Design the wheel that carries and drives the rubber track of a small toy rover.
- Two sit side by side on each axle. On a driven axle they share 15.9 mm between the side rail and the axle's head.
- The axle is cross-shaped, 4.75 mm across with 1.8 mm ribs. A child pushes the wheel on by hand, and it must not creep.
- The track lies on the wheels' outside at 12.9 mm radius. Its guide lugs, 3.4 mm wide and 2.1 mm deep, run in the middle between the two wheels.
- In other builds it meshes with its own kind, module 1, at 24 mm centres, and takes 4.75 mm grid pins in 4.9 mm holes on an 8 mm square.
- Torque: 12 mN m in normal use, 45 mN m stalled.
- Eight per rover, 160,000 a year.

Module 1 at 24 mm centres means 24 teeth. The tips stand at 12.9 mm, where the track wants them.

The hub is 7.8 mm long, so a pair fills 15.6 of the 15.9 mm. The teeth are only 3.8 mm wide, which leaves 4.0 mm between the pair for the 3.4 mm lugs.

A closed hub that grips an axle needs a very exact bore. I cut a 17 x 1.2 mm slot through the hub and web, so the two halves spring apart. The bore can then be 0.08 mm tight across two rib tips, and it still goes on by hand.

Four bosses carry the pin holes. Between them the web is 1.2 mm, the same as the rim under the teeth, so the gear cools evenly.

Nylon, injection moulded, suits the teeth and the springing hub. A pin gate breaks off in a pocket 0.4 mm deep in one hub face, so no stub holds the pair apart and the teeth stay clean.

The model, in FreeCAD:

```python
"""Gear 24."""

import math
import FreeCAD as App
import Part
from FreeCAD import Vector

PITCH = 8.0
PLAY = 0.1  # a piece stands this far inside its grid cell
HOLE_D = 4.9
UNIT = PITCH - 2 * PLAY  # length of a hub, ring or beam hole
AXLE_D, AXLE_RIB = 4.75, 1.8  # cross axle
AXLE_EASE, BORE_CORNER_R = 0.06, 0.15  # room round an axle in a cross bore
GEAR_GRIP = 0.08
GEAR_MODULE, GEAR_TEETH, GEAR_FACE = 1.0, 24, 3.8
GEAR_TIP_R, GEAR_ROOT_R, GEAR_BACKLASH = 12.9, 10.7, 0.15
GEAR_RIM_R, GEAR_WEB = 9.5, 1.2
GEAR_BOSS_D, GEAR_HUB_D = 6.6, 6.8
GEAR_SLOT = (17.0, 1.2)
GEAR_DIMPLE_R, GEAR_DIMPLE = 8.0, (1.6, 0.2)
GEAR_GATE_POCKET_D = 5.2
GATE_POCKET_H = 0.4
SIDES = (-1, 1)


def rounded_bar(length, width):
    """An upright bar through the whole part, with rounded corners."""
    bar = Part.makeBox(length, width, 2 * UNIT, Vector(-length / 2, -width / 2, -UNIT))
    upright = [e for e in bar.Edges if e.BoundBox.ZLength > UNIT]
    return bar.makeFillet(BORE_CORNER_R, upright)


def cross_bore(grip):
    """Two crossed slots that clear a cross axle's flanks; the flat ends of one pinch a pair of its round tips."""
    wide = rounded_bar(AXLE_D + 2 * AXLE_EASE, AXLE_RIB + AXLE_EASE)
    tall = rounded_bar(AXLE_RIB + AXLE_EASE, AXLE_D - grip)
    return wide.fuse(tall).removeSplitter()


def slot(length, width):
    """A slot with round ends, along x, through the whole part."""
    x, r = (length - width) / 2, width / 2
    edges = [
        Part.LineSegment(Vector(-x, -r, -UNIT), Vector(x, -r, -UNIT)).toShape(),
        Part.Arc(Vector(x, -r, -UNIT), Vector(x + r, 0, -UNIT), Vector(x, r, -UNIT)).toShape(),
        Part.LineSegment(Vector(x, r, -UNIT), Vector(-x, r, -UNIT)).toShape(),
        Part.Arc(Vector(-x, r, -UNIT), Vector(-x - r, 0, -UNIT), Vector(-x, -r, -UNIT)).toShape(),
    ]
    return Part.Face(Part.Wire(edges)).extrude(Vector(0, 0, 2 * UNIT))


def involute(module, teeth, tip_r, root_r, thinning, angle=20):
    """The outline of a spur gear with a tooth on +x."""
    pitch_r = module * teeth / 2
    base_r = pitch_r * math.cos(math.radians(angle))
    inv = lambda r: math.tan(a := math.acos(min(base_r / r, 1))) - a
    half = lambda r: math.degrees((math.pi * module / 2 - thinning) / (2 * pitch_r) + inv(pitch_r) - inv(r))
    at = lambda r, degrees: Vector(r * math.cos(math.radians(degrees)), r * math.sin(math.radians(degrees)), 0)
    foot_r = max(base_r, root_r)
    flank = (foot_r, (foot_r + tip_r) / 2, tip_r)
    edges = []
    for k in range(teeth):
        middle, step = 360 * k / teeth, 360 / teeth
        for side in SIDES:
            edges.append(Part.Arc(*(at(r, middle + side * half(r)) for r in flank)).toShape())
            if foot_r > root_r:
                edges.append(Part.LineSegment(at(root_r, middle + side * half(foot_r)), at(foot_r, middle + side * half(foot_r))).toShape())
        edges.append(Part.Arc(at(tip_r, middle - half(tip_r)), at(tip_r, middle), at(tip_r, middle + half(tip_r))).toShape())
        edges.append(Part.Arc(at(root_r, middle + half(foot_r)), at(root_r, middle + step / 2), at(root_r, middle + step - half(foot_r))).toShape())
    return Part.Face(Part.Wire(Part.sortEdges(edges)[0]))


outline = involute(GEAR_MODULE, GEAR_TEETH, GEAR_TIP_R, GEAR_ROOT_R, GEAR_BACKLASH)
outline.rotate(Vector(0, 0, 0), Vector(0, 0, 1), 180 / GEAR_TEETH)
outline.translate(Vector(0, 0, -GEAR_FACE / 2))
part = outline.extrude(Vector(0, 0, GEAR_FACE))
for side in SIDES:
    part = part.cut(Part.makeCylinder(GEAR_RIM_R, GEAR_FACE, Vector(0, 0, side * GEAR_WEB / 2), Vector(0, 0, side)))

grid = [(x * PITCH / 2, y * PITCH / 2) for x in SIDES for y in SIDES]
hubs = [Part.makeCylinder(GEAR_HUB_D / 2, UNIT, Vector(0, 0, -UNIT / 2))]
hubs += [Part.makeCylinder(GEAR_BOSS_D / 2, UNIT, Vector(x, y, -UNIT / 2)) for x, y in grid]
part = part.multiFuse(hubs).removeSplitter()

part = part.cut(cross_bore(GEAR_GRIP))
part = part.cut(slot(*GEAR_SLOT))
for x, y in grid:
    part = part.cut(Part.makeCylinder(HOLE_D / 2, 2 * UNIT, Vector(x, y, -UNIT)))

part = part.cut(Part.makeCylinder(GEAR_DIMPLE[0] / 2, GEAR_DIMPLE[1], Vector(0, GEAR_DIMPLE_R, GEAR_WEB / 2 - GEAR_DIMPLE[1])))
part = part.cut(Part.makeCylinder(GEAR_GATE_POCKET_D / 2, GATE_POCKET_H, Vector(0, 0, -UNIT / 2)))

result = part.removeSplitter()
Part.show(result)
```
